The cover of this outdoor meter socket keeps the meter in and comes off without tools, round the meter's glass. Heights are from the box's bottom edge, sideways sizes from its centre line, depths from the front edge of its walls.

The sides are 323.2 mm apart outside over the last 12 mm, inside a 330 mm box. The roof's front skirt ends 314.4 mm up, its inner face 3.4 mm forward. The meter's axis is 165 mm up and 50 mm right. Its flange is 176 mm across and 9 mm thick, with its back resting 5 mm inside the box; the glass is 160 mm across.

A painted hasp 30 mm wide sticks out 11.5 mm at the bottom, its top 3.8 mm up, and carries the cover. A latch pivots on a 4.5 mm rivet shank 14 mm up, 46 mm left. Rain must be shed. 100,000 a year.

A fixed top hinge would drive the opening's lower edge into the glass, so this cover hangs loose. Its top edge has no flange and reaches 6.5 mm up behind the roof's skirt. It swings out and drops by that lap together. At 15 degrees the 172 mm opening still leaves 172 cos 15 - 1.52 sin 15 = 165.7 mm for the 160 mm glass.

The opening catches the meter's flange by 2 mm all round. A rim raised 4 mm takes the part of the flange that stands ahead of the box. It also stiffens the sheet.

I stamp it from 1.52 mm galvanised steel and powder coat it. Side flanges 13 mm deep lap the walls, and a foot flange passes 1.5 mm below the box, with small ears closing the corners. The 32 mm slot's upper edge rests on the hasp and is left bare for earthing. That isn't enough while the hasp is painted: its top must be masked across its 30 mm width too, or the cover has no sure path to earth. A 4.8 mm hole takes the rivet.

The part in OpenSCAD (millimetres):

```openscad
// Cover, from the front: x to the right of the box's centre line, y up from its bottom edge.
// z = 0 is the cover's front face, 1.52 mm ahead of the front edge of the walls.

$fn = 96;

WIDTH = 330;
HEIGHT = 330;
DEPTH = 125.5;
T = 1.52;  // 16 gauge; the inner bend radius is the same
BEND = 2 * T;  // outer bend radius
PLAY = 0.2;
SLIT = 0.5;
RELIEF = 2;
EDGE_BREAK = 0.2;  // the panels' cut edges are brushed by hand before painting
METER_Y = 50;  // leaves the supply cables a gutter on the left
METER_Z = 165;
SKIRT = 14.5;
CAP_FRONT = DEPTH + 3.7;
FALL = 1;
EAVE_Z = HEIGHT - (CAP_FRONT - T - DEPTH / 2) * sin(FALL) - SKIRT * cos(FALL);  // inner edge of the front skirt
HASP_W = 30;
HASP_T = 2.28;
HASP_TOP = T + HASP_T;
OPENING = 172;
RIM_D = 180;
RIM_H = 4;
LAP = 6.5;
COVER_Y = WIDTH / 2 - 2 * PLAY;
COVER_TOP = EAVE_Z + LAP;
COVER_LOW = -3;
COVER_FLANGE = 13;
COVER_FOOT = 11.5;
FOOT_Y = COVER_Y - BEND - SLIT;
HASP_WINDOW = HASP_W + 2;  // width of the slot for the hasp
PIVOT_Y = -46;
PIVOT_Z = 14;
RIVET_HOLE = 4.8;
SIDES = [-1, 1];
ROUND_FN = 360;  // for the meter's rim and opening
eps = 0.01;

// Area behind a bend of radius r, as far as the ends of both legs.
module outline(r, reach, flange) {
    hull() {
        translate([BEND, -BEND]) circle(r);
        polygon([[BEND - r, -flange], [reach, -flange], [reach, r - BEND]]);
    }
}

// Sheet with one bend along z, its face towards +y and its flange down at x = 0.
// The ends and the flange's tip are brushed.
module folded(reach, flange, length) {
    difference() {
        hull() {
            linear_extrude(length, center = true)
                outline(BEND - EDGE_BREAK, reach, flange);
            linear_extrude(length - 2 * EDGE_BREAK, center = true)
                outline(BEND, reach, flange - EDGE_BREAK);
        }
        linear_extrude(length + 2, center = true) {
            outline(T, reach + eps, flange + eps);
            polygon([
                [BEND - T - EDGE_BREAK - eps, -flange - eps],
                [BEND - T, -flange + EDGE_BREAK],
                [BEND, -flange + EDGE_BREAK],
                [BEND, -flange - eps]
            ]);
        }
        for (end = [0, 1]) mirror([0, 0, end]) translate([0, 0, length / 2])
            hull() {
                translate([0, 0, eps]) linear_extrude(1)
                    outline(T + EDGE_BREAK + eps, reach + eps, flange + eps);
                translate([0, 0, -EDGE_BREAK]) linear_extrude(1)
                    outline(T, reach + eps, flange + eps);
            }
    }
}

// Flat-topped round boss with 45 degree walls, sunk by eps into the face below.
module punch(d, h) {
    translate([0, 0, -eps])
        cylinder(h = h + eps, r1 = d / 2 + h + eps, r2 = d / 2, $fn = ROUND_FN);
}

// Meter opening with both edges broken.
module opening() {
    r = OPENING / 2;
    c = EDGE_BREAK;
    translate([0, 0, -BEND])
        cylinder(h = RIM_H + 2 * BEND, r = r, $fn = ROUND_FN);
    translate([0, 0, RIM_H - c])
        cylinder(h = c + eps, r1 = r, r2 = r + c + eps, $fn = ROUND_FN);
    translate([0, 0, RIM_H - T - eps])
        cylinder(h = c + eps, r1 = r + c + eps, r2 = r, $fn = ROUND_FN);
}

module cover() {
    difference() {
        union() {
            // front with its side flanges, in two overlapping halves
            for (side = [0, 1]) mirror([side, 0, 0])
                translate([-COVER_Y, (COVER_TOP + COVER_LOW + BEND) / 2, 0])
                    rotate([90, 0, 0])
                        folded(COVER_Y + 1, COVER_FLANGE, COVER_TOP - COVER_LOW - BEND);

            // foot
            translate([0, COVER_LOW, 0])
                rotate([90, 0, 90])
                    folded(PIVOT_Z - COVER_LOW, COVER_FOOT, 2 * FOOT_Y);

            // ears close the lower corners
            for (s = SIDES)
                translate([s * (COVER_Y - T / 2), COVER_LOW + BEND, -(COVER_FLANGE + BEND) / 2])
                    cube([T, 2 * (T - SLIT), COVER_FLANGE - BEND], center = true);

            translate([METER_Y, METER_Z, 0]) punch(RIM_D, RIM_H);
        }

        translate([METER_Y, METER_Z, -T]) punch(RIM_D, RIM_H);
        translate([METER_Y, METER_Z, 0]) opening();

        translate([PIVOT_Y, PIVOT_Z, -BEND])
            cylinder(h = 2 * BEND, d = RIVET_HOLE);

        // the slot's upper edge rests on the hasp
        translate([-HASP_WINDOW / 2, COVER_LOW - 1, -BEND - RELIEF / 2])
            cube([HASP_WINDOW, HASP_TOP - COVER_LOW + 1, 2 * BEND + RELIEF]);
    }
}

cover();
```
